We need the side wall of a drone's battery bay, one each side, 2,000 a year. It guides the pack in from above, carries it and catches its latch.

Datum: the pack's underside, at the middle of its narrow side. The pack is 172 wide, 115 fore and aft and 236 high, and weighs 6.3 kg. Its lower edges are chamfered by 2.5 mm and its upright ones rounded to 3 mm. Its sprung latch is 30 wide, with its shoulder 175.5 up.

Two cross beams face each other across the bay, 120 apart. Each has M4 threads 9 mm in from the pack's side: the rear beam at 139.5 and 182.5 up, the front one at 79.5 and 122.5. The rear beam's top is at 189. The pack has grooves for screw heads there.

A hose runs 2.9 mm outside the pack's side up to 146; above 170 there is 9 mm. Peak lift is 3.94 g, with the tank empty (940 N on 24.3 kg), so each wall carries 122 N. Wet with crop chemicals; packs are swapped many times a day.

The wall has to fit between pack and hose, 2.9 mm, so it is 2 mm sheet standing 0.4 mm off the pack. 5052-H32 folds at a 2 mm inside radius, and it is anodised against the chemicals.

Three 21 mm flanges fold inward. The lower one is the shelf under the pack. The two upright ones lie on the beams and leave the pack 0.5 mm at each end. Their holes are drilled after bending, so bend scatter doesn't move them off the threads. Both flanges carry all four hole heights although each uses two, so one part serves left and right.

At the mouth, wall and uprights flare outward by 30 degrees over 10 mm to lead the pack in; this starts level with the rear beam's top and stays inside the 9 mm.

A 40 x 10 mm window takes the latch, its edge 0.5 mm above the shoulder. Two 76 x 56 mm windows take out mass.

The model, in build123d:

```python
"""Battery cheek.

The origin lies on the wall's outer face, level with the shelf's underside: 2 mm below the pack's underside and 2.4 mm outside its side.
x runs along the wall, y up and z in toward the pack.
"""

import math
from collections import namedtuple
from build123d import *

X, Y, Z = Vector(1, 0, 0), Vector(0, 1, 0), Vector(0, 0, 1)
SIDES = (1, -1)  # signs of the wall's two ends, and of the upper and lower screw in a beam
sin, cos, tan = (lambda a, f=f: f(math.radians(a)) for f in (math.sin, math.cos, math.tan))
BEAM_W = 16
BEAM_PORT = 21.5
TAIL_BEAM, MID_BEAM, FRONT_BEAM, NOSE_BEAM = BEAMS = (-282, 415), (-146, 355), (128, 279), (262, 279)  # middles in the drone's own axes, y forward and z up; the first two bound the bay
BEAM_FACE_X = 77
SHEET = 2
BEND_R = 2
BATTERY_Z = 254  # the pack's underside, in the beams' heights
CHEEK_X, CHEEK_H, CHEEK_FLANGE = 88.4, 191, 21
FLARE, FLARE_L = 30, 10  # the bay's mouth leads the battery in
CLEAR = {3: 3.4, 4: 4.5, 5: 5.5, 6: 6.6}
Bore = namedtuple("Bore", "at along d depth tap thread ream sink", defaults=(0, 0, 0, 0))


def clear(at, along, size, wall):
    return Bore(Vector(at), along, CLEAR[size], wall + 3)


def spun(profile):
    """A solid of revolution about z from (radius, height) corners."""
    return Solid.revolve(Face(Wire.make_polygon([(r, 0, z) for r, z in profile])), 360, Axis.Z)


def drill(bores):
    """Cuts the holes from the piece in hand, each down to the drill's point."""
    for b in bores:
        r, wide = b.d / 2, (b.tap or b.ream) / 2
        mouth = [(wide, -0.5), (wide, b.thread), (r, b.thread)] if wide else [(b.sink / 2 + 0.5, -0.5), (r, b.sink / 2 - r)] if b.sink else [(r, -0.5)]
        add(Plane(b.at, z_dir=b.along) * spun([(0, -0.5), *mouth, (r, b.depth - r / tan(59)), (0, b.depth)]), mode=Mode.SUBTRACT)


def polar(r, angle, centre=(0, 0)):
    return centre[0] + r * cos(angle), centre[1] + r * sin(angle)


def flange(start, end, height):
    """A bend of sheet with its upright leg: the outer face stands on the line from start to end, and the flat lies to the left of it."""
    way, r = Vector(*end) - Vector(*start), BEND_R + SHEET
    plane = Plane(Vector(*start), x_dir=Z.cross(way), z_dir=way)
    at = lambda u, v: plane.from_local_coords((u, v))
    arc = lambda radius: Edge.make_three_point_arc(*(at(*polar(radius, a, (r, r))) for a in (180, 225, 270)))
    leg = Wire.make_polygon([at(0, r), at(0, height), at(SHEET, height), at(SHEET, r)], close=False)
    return Solid.extrude(Face(Wire([arc(r), arc(BEND_R), Edge.make_line(at(r, 0), at(r, SHEET)), *leg.edges()])), way)


def flare(start, end):
    """A sheet's top edge, bent outward: the outer face ends on the line from start to end, and y is up."""
    way = Vector(end) - Vector(start)
    plane = Plane(Vector(start), x_dir=Y.cross(way), z_dir=way)
    at = lambda r, a, on=0: plane.from_local_coords(polar(on, 90 - FLARE, polar(r, 180 - a, (BEND_R, 0))))
    near, far = BEND_R, BEND_R + SHEET
    lip = Wire.make_polygon([at(near, FLARE), at(near, FLARE, FLARE_L), at(far, FLARE, FLARE_L), at(far, FLARE)], close=False)
    arcs = [Edge.make_three_point_arc(at(r, 0), at(r, FLARE / 2), at(r, FLARE)) for r in (near, far)]
    return Solid.extrude(Face(Wire([*arcs, Edge.make_line(at(near, 0), at(far, 0)), *lip.edges()])), way)


CHEEK_HALF = (MID_BEAM[0] - TAIL_BEAM[0] - BEAM_W) / 2
CHEEK_ROWS = [z + k * BEAM_PORT - (BATTERY_Z - SHEET) for _, z in (TAIL_BEAM, MID_BEAM) for k in SIDES]
CHEEK_HOLES = [clear((s * CHEEK_HALF, y, CHEEK_X - BEAM_FACE_X), X * -s, 4, SHEET) for s in SIDES for y in CHEEK_ROWS]
CHEEK_WINDOWS = [(0, 48, 76, 56, 10), (0, 116, 76, 56, 10), (0, 173, 40, 10, 2)]  # the last takes the battery's latch


def cheek_plan():
    r = BEND_R + SHEET
    with BuildSketch() as plan:
        with Locations((0, r)):
            Rectangle(2 * (CHEEK_HALF - r), CHEEK_H - r, align=(Align.CENTER, Align.MIN))
        for x, y, w, h, corner in CHEEK_WINDOWS:
            with Locations((x, y)):
                RectangleRounded(w, h, corner, mode=Mode.SUBTRACT)
    return plan.sketch


r = BEND_R + SHEET
with BuildPart() as cheek:
    extrude(cheek_plan(), amount=SHEET)
    add(flange((CHEEK_HALF, r), (CHEEK_HALF, CHEEK_H), CHEEK_FLANGE))
    add(flange((-CHEEK_HALF, CHEEK_H), (-CHEEK_HALF, r), CHEEK_FLANGE))
    add(flange((-CHEEK_HALF + r, 0), (CHEEK_HALF - r, 0), CHEEK_FLANGE))
    add(flare((-CHEEK_HALF + r, CHEEK_H, 0), (CHEEK_HALF - r, CHEEK_H, 0)))
    add(flare((CHEEK_HALF, CHEEK_H, r), (CHEEK_HALF, CHEEK_H, CHEEK_FLANGE)))
    add(flare((-CHEEK_HALF, CHEEK_H, CHEEK_FLANGE), (-CHEEK_HALF, CHEEK_H, r)))
    drill(CHEEK_HOLES)

result = cheek.part
```
